- Carries glue at 20 bar down through a ring-shaped sensor to a nozzle.
- Measured downward from the mount's face:
  - above 0: the mount's M12 × 1 thread, 16.6 deep
  - 6 to 51: the sensor's Ø27 hole
  - 51 to 84: camera blocks, 22 mm from the axis
  - 96: shoulder of the nozzle, Ø24, with an M12 × 1 male thread 15 long
- The nozzle's tip is 182 mm below the mount and may be knocked sideways with 50 N.
- It is unscrewed for cleaning while the sensor stays on, so a spanner must get at it.
- 500 a year; adhesives and cleaning solvent.

A round part with a thread at each end is turned, here from 6061, and anodised. Ø24 leaves 1.5 mm all round in the sensor's hole and matches the nozzle's shoulder. The bore is 7.5 mm.

The weak place is the relief groove under the upper thread, Ø10.6 round that bore, with a 1.55 mm wall. Pressure gives only 2 × 3.75 / 1.55 = 5 MPa there. The knock counts for more: 50 N × 184 mm / 88 mm³ = 105 MPa, well below the 275 or so at which 6061 yields. A wider bore would thin this wall.

The lower end is tapped 16.6 mm deep for the nozzle's 15 mm thread. Two flats, 19 mm apart and 10 mm long, sit at 86 to 96 mm, just below the camera blocks, where a spanner fits. They leave 3.5 mm of wall round the M12 thread. PTFE paste seals both threads and lets them come apart.

CAD program (build123d, mm):

```python
"""Nozzle stem. z points up, and the mount's face is at z = -74."""

from math import hypot
from build123d import *

LEAD_IN, THREAD_RELIEF = 0.5, 2
PITCH = {2: 0.4, 2.5: 0.45, 3: 0.5, 4: 0.7, 5: 0.8, 6: 1, 8: 1.25, 12: 1}  # M12 is a fine thread
SENSOR_TOP = -74
STEM_D = 24
STEM_END = -170
STEM_BORE = 7.5
STEM_THREAD = 15
STEM_FLATS = 19
STEM_FLAT = 10


def corners(points):
    """An outline of (r, z) points; a third number is the chamfer of that corner."""
    out = []
    for before, here, after in zip(points[-1:] + points[:-1], points, points[1:] + points[:1]):
        if len(here) == 2:
            out.append(here)
            continue
        for other in (before, after):
            share = here[2] / hypot(other[0] - here[0], other[1] - here[1])
            out.append((here[0] + (other[0] - here[0]) * share, here[1] + (other[1] - here[1]) * share))
    return out


def section(points, plane=Plane.XZ):
    """The half section of a turned piece."""
    with BuildSketch(plane) as sketch:
        with BuildLine():
            Polyline(*corners(points), close=True)
        make_face()
    return sketch.sketch


def rod(d, z0, z1, at=((0, 0),), plane=Plane.XY, mode=Mode.ADD):
    with BuildSketch(plane.offset(z0)) as sketch:
        with Locations(*at):
            Circle(d / 2)
    extrude(sketch.sketch, z1 - z0, mode=mode)


def bore(d, z0, z1, at=((0, 0),), plane=Plane.XY):
    rod(d, z0, z1, at, plane, Mode.SUBTRACT)


def tap_depth(size, engaged):
    return engaged + 1.6 * PITCH[size]


def drill_depth(size, tapped_depth):
    return tapped_depth + 2 * PITCH[size]


def tap_drill(size, pitch=None):
    return round(size - (pitch or PITCH[size]) - 0.001, 2 if size < 3 else 1)


def tapped(size, z, depth, at=((0, 0),), plane=Plane.XY):
    """Blind tapped holes from z; the sign of depth gives their way."""
    way = 1 if depth > 0 else -1
    bore(size, z, z + depth, at, plane)
    bore(tap_drill(size), z, z + way * drill_depth(size, abs(depth)), at, plane)


def flats(across, z0, z1):
    """Two flats that look along y."""
    with BuildSketch(Plane.XY.offset(z0)) as sketch:
        with Locations((0, across), (0, -across)):
            Rectangle(2 * across, across)
    extrude(sketch.sketch, z1 - z0, mode=Mode.SUBTRACT)


def ring_points(bore_d, d, z0, z1, *edge):
    return [(bore_d / 2, z0, *edge), (d / 2, z0, *edge), (d / 2, z1, *edge), (bore_d / 2, z1, *edge)]


def stud_points(size, z, length):
    """A male thread that stands on z, with a lead-in at its end."""
    return [(size / 2, z), (size / 2, z + length, 0.7 * PITCH[size])]


def thread_relief(size, z):
    """Diameter, start and end of the groove under a male thread."""
    return size - 1.4 * PITCH[size], z, z + THREAD_RELIEF


def relieved(points, size, z):
    d, z0, z1 = thread_relief(size, z)
    revolve(section(points), Axis.Z)
    revolve(section(ring_points(d, size + 1, z0, z1)), Axis.Z, mode=Mode.SUBTRACT)


def stem_points():
    return [(STEM_BORE / 2, STEM_END), (STEM_D / 2, STEM_END, LEAD_IN), (STEM_D / 2, SENSOR_TOP, LEAD_IN), *stud_points(12, SENSOR_TOP, STEM_THREAD),
            (STEM_BORE / 2, SENSOR_TOP + STEM_THREAD)]


with BuildPart() as part:
    relieved(stem_points(), 12, SENSOR_TOP)
    tapped(12, STEM_END, tap_depth(12, STEM_THREAD))
    flats(STEM_FLATS, STEM_END, STEM_END + STEM_FLAT)

result = part.part
```
